A burner head hangs beside the last axis of a therapy robot, and this arm joins the two; 200 a year. From the axis and the flange's face: the flange has four M6 threads on a 50 mm circle, at 45° to the line toward the head, a 31.5 mm recess 5 mm deep, a 6 mm pin that stands 6 mm out of the face, 25 mm from the axis toward the head, and a 22 mm bore for a cable. The head's axis lies 140 mm away. Three M4 screws enter from the flange side at (162, 0) and (140, ±22) mm. A 19 mm smoke hose starts at the head, crosses the flange's axis 20 mm above its face and leaves on the far side. Hose and cable must lie covered; a lid takes M2 screws at (0, ±41) and (58, ±33.5), its underside at 32 mm. The axis can turn with 28 N m, or 200 N at the head.

Hose and cable have to run inside, so the bracket is an open trough, milled on both sides from a block of 6061 aluminium, and drilled from the end, in a third clamping, for the hose. At 200 a year that is cheaper to start than a casting.

In plan it is two circles with their tangents, 90 mm across at the flange and 60 mm at the head, 32 mm high with a 6 mm floor. The pocket leaves walls of 8 mm at the flange, which take the first lid screws, and 15 mm at the head, where the M4 screws pass through. Their heads sink 4.5 mm into the back.

A spigot 3 mm high centres the bracket in the flange's recess. The M6 heads lie on the floor to either side of the hose, which leaves by a 20 mm hole in the end wall.

28 N m in the plane of the bracket gives about 1 MPa, so strength doesn't set its size.

CAD program (build123d, mm):

```python
"""Head bracket."""

import math
from build123d import *

FIT = 0.02  # comes off the spigot's radius
HOSE_D = 19
TOOL_BOLTS = 25
TOOL_PILOT = 15.75
TOOL_PIN = 6
HEAD_OFFSET = 140
BRACKET_R = 45
BRACKET_TIP = 30
BRACKET_H = 32
BRACKET_FLOOR = 6
POCKET_R, POCKET_TIP, HOSE_Z, TOOL_BORE = 37, 15, 20, 11  # inside the bracket
COVER_SCREWS = [(x, side * y) for x, y in ((0, 41), (58, 33.5)) for side in (-1, 1)]
HEAD_SCREWS = [(22, 0), (0, 22), (0, -22)]
DOWN = (Align.CENTER, Align.CENTER, Align.MAX)
CLEAR = {2: 2.4, 2.5: 2.9, 3: 3.4, 4: 4.5, 5: 5.5, 6: 6.6, 8: 9, 12: 13}  # clearance holes
FLIP = Rot(X=180)


def polar(r, angle):
    return r * math.cos(math.radians(angle)), r * math.sin(math.radians(angle))


def angles(count, first=0):
    return [first + 360 * k / count for k in range(count)]


def circle_of(r, turns):
    return [polar(r, a) for a in turns]


def drill(places, d, depth):
    """Holes of one size, each running down its place's z."""
    with Locations(*places):
        Cylinder(d / 2, depth, align=DOWN, mode=Mode.SUBTRACT)


def on_level(z, spots, below=False):
    return [Pos(x, y, z) * (FLIP if below else Pos()) for x, y in spots]


TOOL_TURNS = angles(4, 45)


def lever_plan(r, tip, z):
    """Two circles, at the flange and at the head, and their tangents."""
    lean = math.degrees(math.acos((r - tip) / HEAD_OFFSET))
    (x0, y0), (x1, y1) = polar(r, lean), polar(tip, lean)
    with BuildSketch(Plane.XY.offset(z)) as plan:
        Circle(r)
        Polygon((x0, -y0), (HEAD_OFFSET + x1, -y1), (HEAD_OFFSET + x1, y1), (x0, y0), align=None)
        with Locations((HEAD_OFFSET, 0)):
            Circle(tip)
    return plan.sketch


HEAD_BOLTS = [(HEAD_OFFSET + x, y) for x, y in HEAD_SCREWS]
HOSE_GATE = Pos(-BRACKET_R, 0, HOSE_Z) * Rot(Y=-90)
PILOT_H, HEAD_SINK = 3, (7.5, 4.5)  # the head's screws lie sunk in the bracket's back

with BuildPart() as piece:
    extrude(lever_plan(BRACKET_R, BRACKET_TIP, 0), BRACKET_H)
    Cylinder(TOOL_PILOT - FIT, PILOT_H, align=DOWN)
    extrude(lever_plan(POCKET_R, POCKET_TIP, BRACKET_FLOOR), BRACKET_H, mode=Mode.SUBTRACT)
    drill([Pos(Z=BRACKET_FLOOR)], 2 * TOOL_BORE, BRACKET_FLOOR + PILOT_H)
    drill(on_level(BRACKET_FLOOR, circle_of(TOOL_BOLTS, TOOL_TURNS)), CLEAR[6], BRACKET_FLOOR)
    drill(on_level(BRACKET_FLOOR, [(TOOL_BOLTS, 0)]), TOOL_PIN + 0.05, BRACKET_FLOOR)
    drill(on_level(BRACKET_H, HEAD_BOLTS), CLEAR[4], BRACKET_H)
    drill(on_level(0, HEAD_BOLTS, below=True), *HEAD_SINK)
    drill(on_level(BRACKET_H, COVER_SCREWS), 2, 9)
    drill([HOSE_GATE], HOSE_D + 1, 12)

result = piece.part
```
